A wire feeder on a welding robot must be insulated from the steel shelf it stands on. If the torch insulation fails, the feeder can reach welding voltage, up to 113 V.

The feeder's flat foot is 136 × 49 mm. Take its front left corner as datum, with x along the 136 mm side and y across. Two M8 screws come up through the shelf at (18, 15) and (68, 15). Each passes a 12 mm insulating bush that enters your piece by 2 mm. Round each screw the shelf has a slot 12.2 × 28.2 mm along x. Each screw clamps with 7.5 kN.

The shelf extends past the foot along the front edge, and by 1.8 mm at the left end, so leave at least 5 mm of surface path there. Keep the feeder's rise under 5 mm. Metal dust and spatter settle here. Yearly need: 300.

The piece has to insulate, stay flat under the screws and survive hot spatter. Phenolic laminate does all three; a soft thermoplastic would creep and let the screws go slack.

A 3 mm sheet is enough for the voltage. The surface path matters more, because metal dust bridges short gaps. The plate is 142 × 56 mm, so it stands 3 mm or more beyond the foot on every side. Over the edge the path is then 3 + 3 = 6 mm.

The two holes are 12.2 mm, a free fit on the bushes, which carry the insulation on down through the shelf. If only a 34 mm circle round each screw bears, less the slot, the pressure is 7,500 / 596 = 13 MPa, which laminate takes easily.

It is milled from sheet, with 4 mm corner radii.

The model, in build123d:

```python
"""Feeder insulator. The front left corner of the feeder's foot, the brief's datum, lies at (-153, -37, 109), on the plate's upper face."""

import math
from typing import NamedTuple
from build123d import *

X, Y, Z = Vector(1, 0, 0), Vector(0, 1, 0), Vector(0, 0, 1)
PITCH = {2.5: 0.45, 3: 0.5, 4: 0.7, 5: 0.8, 6: 1, 8: 1.25, 10: 1, 12: 1.75}  # M10 is the fine thread
CLEARANCE = {2.5: 2.9, 3: 3.4, 4: 4.5, 5: 5.5, 6: 6.6, 8: 9, 12: 14}
COUNTERBORE = {3: 6.5, 4: 8, 5: 10, 6: 11, 8: 15}
POINT = math.tan(math.radians(20))  # of a 140 degree drill


def level(z):
    return Plane.XY.offset(z)


def facing(at, way, x=None):
    """A place at a point, its z along way."""
    return Plane(origin=at, z_dir=way, x_dir=x or (Y if abs(Vector(way).X) > 0.9 else X)).location


def rounded(corners):
    """The circles that round the corners (u, v, radius) of an anticlockwise outline; hollow corners get a negative radius."""
    circles = []
    for before, (u, v, r), after in zip(corners[-1:] + corners[:-1], corners, corners[1:] + corners[:1]):
        a, b = (Vector(p[0] - u, p[1] - v).normalized() for p in (before, after))
        centre = Vector(u, v) + (a + b) * (r / abs(a.cross(b).Z))
        circles.append((centre.X, centre.Y, math.copysign(r, b.cross(a).Z)))
    return circles


def oblong(u0, u1, v0, v1, r):
    return rounded([(u0, v0, r), (u1, v0, r), (u1, v1, r), (u0, v1, r)])


def wrap(circles, inset=0):
    """The outline that runs anticlockwise round the circles (u, v, radius) like a belt, drawn in by inset."""
    circles = [(Vector(u, v), r - inset) for u, v, r in circles]
    if len(circles) == 1:
        return Wire.make_circle(circles[0][1], Plane(circles[0][0]))
    normals = []
    for (a, ra), (b, rb) in zip(circles, circles[1:] + circles[:1]):
        normals.append(math.atan2((b - a).Y, (b - a).X) - math.acos((ra - rb) / (b - a).length))
    on = lambda k, angle: circles[k][0] + Vector(math.cos(angle), math.sin(angle)) * circles[k][1]
    edges = []
    for k, (_, r) in enumerate(circles):
        start, end = normals[k - 1], normals[k]
        sweep = (end - start) % math.tau if r > 0 else -((start - end) % math.tau)
        if abs(r) > 1e-6:
            edges.append(Edge.make_three_point_arc(on(k, start), on(k, start + sweep / 2), on(k, end)))
        edges.append(Edge.make_line(on(k, end), on((k + 1) % len(circles), end)))
    return Wire(edges)


def slab(circles, plane, a, b, inset=0):
    """The outline, carried straight from plane(a) to plane(b)."""
    return Solid.extrude(plane(a) * Face(wrap(circles, inset)), plane(b).origin - plane(a).origin)


def chamfered(profile):
    """The corners (radius, z) of a half section that is given as (diameter, z) or (diameter, z, chamfer)."""
    points = [Vector(p[0] / 2, p[1]) for p in profile]
    corners = []
    for k, (p, given) in enumerate(zip(points, profile)):
        if len(given) > 2 and given[2]:
            corners += [p + (q - p).normalized() * given[2] for q in (points[k - 1], points[(k + 1) % len(points)])]
        else:
            corners.append(p)
    return [(p.X, p.Y) for p in corners]


def turned(profile, at=Location()):
    """The half section, revolved about z."""
    section = Face(Wire.make_polygon([(r, 0, z) for r, z in chamfered(profile)]))
    return at * Solid.revolve(section, 360, Axis.Z)


def cut(*solids):
    add(list(solids), mode=Mode.SUBTRACT)


class Drilling(NamedTuple):
    """A hole from its mouth along way: plain, tapped or reamed to depth, with a counterbore sink deep."""

    at: Vector
    way: Vector
    d: float
    depth: float
    kind: str = "plain"
    through: bool = True
    sink_d: float = 0
    sink: float = 0

    @property
    def pilot(self):
        return {"plain": self.d, "tapped": round(self.d - PITCH.get(self.d, 0) + 0.01, 1), "reamed": round(self.d - 0.2, 1)}[self.kind]

    @property
    def drilled(self):
        return self.depth + (0 if self.through else {"plain": 0, "tapped": 2.5 * PITCH.get(self.d, 0), "reamed": 1}[self.kind])

    def solid(self):
        profile = [(0, 0)] + ([(self.sink_d, 0), (self.sink_d, self.sink), (self.d, self.sink)] if self.sink else [(self.d, 0)]) + [(self.d, self.depth)]
        if self.drilled > self.depth:
            profile += [(self.pilot, self.depth), (self.pilot, self.drilled)]
        return turned(profile + [(0, self.drilled + (0 if self.through else self.pilot / 2 * POINT))], facing(self.at, self.way))


class Screws(NamedTuple):
    """Like screws: the points under their heads, the way they go in, their size, and the grip that they pass before the thread."""

    points: list
    way: Vector
    d: int
    length: int
    grip: float

    def on(self, place):
        return self._replace(points=[(place * Pos(p)).position for p in self.points], way=(place * Pos(self.way)).position - place.position)

    def places(self, frame=Location()):
        return [frame * facing(p, -self.way) for p in self.points]

    def clear(self, sink=0, start=0, end=None):
        """Clearance holes from start to end of the grip; sink: the depth of a counterbore for the head."""
        depth = (end or self.grip) - start + sink
        return [Drilling(Vector(p) + self.way * (start - sink), self.way, CLEARANCE[self.d], depth, sink_d=COUNTERBORE[self.d] if sink else 0, sink=sink) for p in self.points]

    def tapped(self, through=0):
        """Their threads: blind, or through a wall of that thickness."""
        depth = through or math.ceil(self.length - self.grip + 1.5 * PITCH[self.d])
        return [Drilling(Vector(p) + self.way * self.grip, self.way, self.d, depth, "tapped", bool(through)) for p in self.points]


def machine(*features):
    """Cuts bores, holes and recesses from the piece in hand."""
    cut(*(feature.solid() for feature in features))


PLATE_T = 4.76
SHELF_Z = 106
SHELF_Y = -22
FEEDER_BACK = -155
FEEDER_FRONT = -15
INSULATOR_T = 3
BUSH_D = 12
BUSH_COLLAR = 4
FEEDER_WASHER = (9, 28, 3)
FEEDER_FOOT = SHELF_Z + INSULATOR_T
FEEDER_GRIP = INSULATOR_T + PLATE_T + BUSH_COLLAR + FEEDER_WASHER[2]  # the bush's collar and the washer bridge the shelf's slot; under the washer the collar bears 7,500 / 304 = 25 MPa
FEEDER_SCREWS = Screws([Vector(x, SHELF_Y, FEEDER_FOOT - FEEDER_GRIP) for x in (-135, -85)], Z, 8, 25, FEEDER_GRIP)
HOOD_Y = -42
FEEDER_INSULATOR = oblong(FEEDER_BACK - 1, FEEDER_FRONT + 1, HOOD_Y + 2, 16, 4)
INSULATOR_BORES = [Drilling(Vector(p.X, p.Y, FEEDER_FOOT), -Z, BUSH_D + 0.2, INSULATOR_T) for p in FEEDER_SCREWS.points]

with BuildPart() as insulator:
    add(slab(FEEDER_INSULATOR, level, SHELF_Z, FEEDER_FOOT))
    machine(*INSULATOR_BORES)

result = insulator.part
```
